Inside a small gear cup, four M2 cap screws hold the cup's thick boss against a hub. We want one plate under all four heads, to spread their force. The face that lies on the boss is the datum.

The screws stand on a 5.8 mm circle, 90° apart. Their heads are 3.8 mm wide, and each pulls with about 1,600 N. They are 6 mm long under the head, pass 2.6 mm of boss and need at least 2.5 mm in the hub.

The boss is 10 mm in diameter. Outside that, the same flat floor is only 0.12 mm thick and flexes twice per motor turn. The plate must never touch it, however it shifts on the screws.

Greased, closed in, 1,500 a year.

The danger here is an edge that rubs on the flexing floor, so the diameter comes first. The holes are 2.3 mm for 2 mm screws, and the plate can shift by 0.15 mm. At 9.6 mm its edge then reaches 4.95 mm from the axis at most, still on the 5 mm boss. It also reaches just as far as the screw heads do, 4.8 mm, so they are fully supported when it lies centred.

The plate is 0.76 mm thick, which leaves 6 - 2.6 - 0.76 = 2.64 mm of screw in the hub.

Spring steel doesn't dent under 1,600 N per head. The outline is flat with four holes, so a laser cuts it from hardened strip without a die. Tumbling then rounds the edge that faces the thin floor.

The part in CadQuery (millimetres):

```python
"""Clamp washer."""

import cadquery as cq

boss_circle = 5.8
boss_screw_count = 4
clamp_d, clamp_hole, clamp_t = 9.6, 2.3, 0.76  # wherever it floats, its edge lies on the boss and not on the diaphragm

result = (
    cq.Workplane("XY")
    .circle(clamp_d / 2)
    .polarArray(boss_circle / 2, 0, 360, boss_screw_count)
    .circle(clamp_hole / 2)
    .extrude(clamp_t)
)
```
